In two hinges of a lamp arm, this part closes the stack on a pin and sets its squeeze. It is tightened until the hinge slips at the right torque, then locked with adhesive.

- The pin has an M4 thread. Its end lies 0.3 to 0.4 mm below this part's bearing face, followed by a 0.9 mm countersink.
- Another screw's tip is 7.1 mm below the bearing face.
- In one hinge it presses on the inner edge of a disc spring with a 9.2 mm bore, at 570 N. In the other it presses on a flat washer with a 9.1 mm bore, at 214 N.
- A cover's underside is 2.27 mm above the bearing face, over a well at least 18 mm across.
- It is driven from above, with about 0.7 N m.
- 10,000 a year.

The part is a screw with a very wide, very low head. Turning it would waste a 13 mm bar on a 4 mm shank. Cold heading forms head and socket from wire, and the thread is rolled.

The head is 13 mm across, so it overlaps the 9.2 mm spring bore by 1.9 mm a side. It is 2 mm high, which leaves 0.27 under the cover. The shank is 6 mm long and stops 1.1 mm short of the other screw, with about six turns engaged.

The pull of 570 N is light for M4, about 65 MPa. The socket is the weak place: in so low a head the 2.5 mm hexagon is only 1.4 mm deep. The boron steel is therefore hardened to class 10.9, so that the key does not round it during setting.

CAD program (OpenSCAD, mm):

```openscad
// Retainer.

$fn = 96;

PIN_THREAD = 4;
RETAINER_D = 13;
RETAINER_T = 2;
RETAINER_L = 6;
RETAINER_KEY = 2.5;
RETAINER_SOCKET = 1.4;
eps = 0.01;

// Half section of the head, with its rim rounded
module head_outline() {
    hull() {
        square([RETAINER_D / 2 - 0.5, RETAINER_T]);
        translate([RETAINER_D / 2 - 0.3, 0.3]) circle(r = 0.3);
        translate([RETAINER_D / 2 - 0.5, RETAINER_T - 0.5]) circle(r = 0.5);
    }
}

// Half section of the pin, reaching into the head
module pin_outline() {
    polygon([
        [0, -RETAINER_L],
        [PIN_THREAD / 2 - 0.45, -RETAINER_L],
        [PIN_THREAD / 2, 0.45 - RETAINER_L],
        [PIN_THREAD / 2, RETAINER_T / 2],
        [0, RETAINER_T / 2]
    ]);
}

module retainer() {
    difference() {
        rotate_extrude() {
            head_outline();
            pin_outline();
        }
        // Hex socket, sized across its flats
        translate([0, 0, RETAINER_T - RETAINER_SOCKET])
            cylinder(r = RETAINER_KEY / 2 / cos(30), h = RETAINER_SOCKET + eps, $fn = 6);
    }
}

retainer();
```
